- Holds the bearing cup and oil seal where a reducer's input shaft leaves the case. The shaft turns at 1,750 rpm.
- Datum: flange seat z = 0, on the shaft axis, z outward.
- Case: bore 54 H7, four 5/16-18 screws, 22.2 mm long under the head, on a 70 mm circle at 45°. They need at least 12 mm of thread beyond 0.46 mm of shims.
- Bearing cup: 47 mm outside, 11.5 long, back at z = -6, 18.7 radius inside at the back. It must come out with a puller.
- Seal 38 × 7 mm, on a 22 mm sleeve with a 26 mm flange at its inner end. Seal and sleeve are changed from outside.
- The coupling begins at z = 18.
- Oil arrives at the top of the bore through a slot 6 mm wide, from z = -0.5 to -5.5, and must reach the back of the cup however the carrier is turned on its screws.
- Load: 2.5 kN thrust outward, 0.9 kN radial.
- 1,000 a year, painted outside.

Spigot, cup seat and flange must share one axis, so I sand cast the carrier in grey iron and turn those faces in one chucking.

The spigot is 53.98 mm and 18 mm long, enough to enclose the whole cup. Only 3.5 mm of wall is left round the cup, and pressing the cup in swells it slightly; the 0.02 mm of play allows for that. The cup rests on a shoulder with a 42 mm bore, which leaves 2.3 mm of its back free for a puller.

The flange is 8 mm thick, so the screws reach 13.7 mm into the case. A boss raises the outer face to z = 15, clear of the coupling, and gives the seal a seat 7.5 mm deep with a stop and a lead-in. The opening behind the seal is 36 mm, so the sleeve's flange passes.

Four 4 mm cross holes at 90° pierce the spigot at z = -3. One always meets the oil slot.

CAD program (build123d, mm):

```python
"""Open worm carrier."""

from build123d import *

WORM_BORE = 54
SMALL_BLEND = 2
OIL_HOLE = 4
WORM_BEARING = dict(bore=25, od=47, width=15, cone=15, cup=11.5, rollers=19, roller=5.2, race=15.996, lean=13.995, apex=-65.17, reach=74.429)
SCREW_HOLE, SCREWS = 8.5, 4
CUP_GRIP = 0.02
WORM_CARRIER = dict(d=86, flange=8, circle=70, start=45, seal=38, shaft=20,
                    screw=22.2, bore=WORM_BORE, play=0.02, spigot=18, hub=None, cup_z=-6, shoulder=42, floor=2, bearing=WORM_BEARING)
INPUT_BOSS = (53, 49, 7)
SEAL_DEPTH, SEAL_STEP, SEAL_LEAD = 7.5, 1, 0.35  # seal seats to DIN 3760, with a stop and a lead-in


def turned(outline):
    """A solid of revolution about z from corners (radius, z) or (radius, z, fillet)."""
    with BuildPart() as solid:
        with BuildSketch(Plane.XZ) as section:
            Polygon(*[corner[:2] for corner in outline], align=None)
            for r, z, radius in (corner for corner in outline if len(corner) == 3):
                fillet(section.vertices().sort_by_distance((r, z))[0], radius)
        revolve(axis=Axis.Z)
    return solid.part


def screw_circle(carrier):
    return PolarLocations(carrier["circle"] / 2, SCREWS, carrier["start"])


def carrier_outline(size, boss, is_open):
    """Three runs of corners: the spigot side and the outer side, each from its end to the rim, and the bore from its mouth."""
    rim, spigot, cup = size["d"] / 2, (size["bore"] - size["play"]) / 2, (size["bearing"]["od"] - CUP_GRIP) / 2
    seat, seal, shoulder, flange = size["cup_z"], size["seal"] / 2, size["shoulder"] / 2, size["flange"]
    mouth, top = seat - size["bearing"]["cup"] - 0.5, flange + (boss[2] if boss else 0)
    hub = [(size["hub"] / 2 - 1, mouth), (size["hub"] / 2, -size["spigot"])] if size["hub"] else []
    inner = hub + [(spigot - 0.8, -size["spigot"]), (spigot, 0.8 - size["spigot"]), (spigot, 0), (rim, 0)]
    outer = ([(boss[1] / 2, top, 1.5), (boss[0] / 2, flange, 1.5)] if boss else []) + [(rim, flange, 1)]
    throat, stop = seal - SEAL_STEP, top - SEAL_DEPTH
    floor = size["floor"]  # leaves room for a puller's claws behind the cup
    seal_seat = [(shoulder - 1, floor), (throat, floor), (throat, stop), (seal, stop), (seal, top - 1), (seal + SEAL_LEAD, top)]
    beyond = seal_seat if is_open else [(shoulder - 0.5, floor, SMALL_BLEND), (0, floor)]
    return inner, outer, [(cup + 0.5, mouth), (cup, mouth + 0.5), (cup, seat), (shoulder, seat)] + beyond


def oil_holes(size):
    """Places on a worm carrier's spigot, with z pointing outward: one meets the feed whichever way it is bolted on."""
    places = PolarLocations(size["bore"] / 2, SCREWS) if size is WORM_CARRIER else []
    return [at * Pos(Z=size["cup_z"] / 2) * Rot(Y=90) for at in places]


size = WORM_CARRIER
boss = INPUT_BOSS
is_open = True

inner, outer, bore = carrier_outline(size, boss, is_open)
with BuildPart() as cover:
    add(turned(inner + outer[::-1] + ([] if is_open else [(0, outer[0][1])]) + bore[::-1]))
    with screw_circle(size):
        Hole(SCREW_HOLE / 2)
    for at in oil_holes(size):
        with Locations(at):
            Hole(OIL_HOLE / 2, size["bore"] - size["shoulder"])

result = cover.part
```
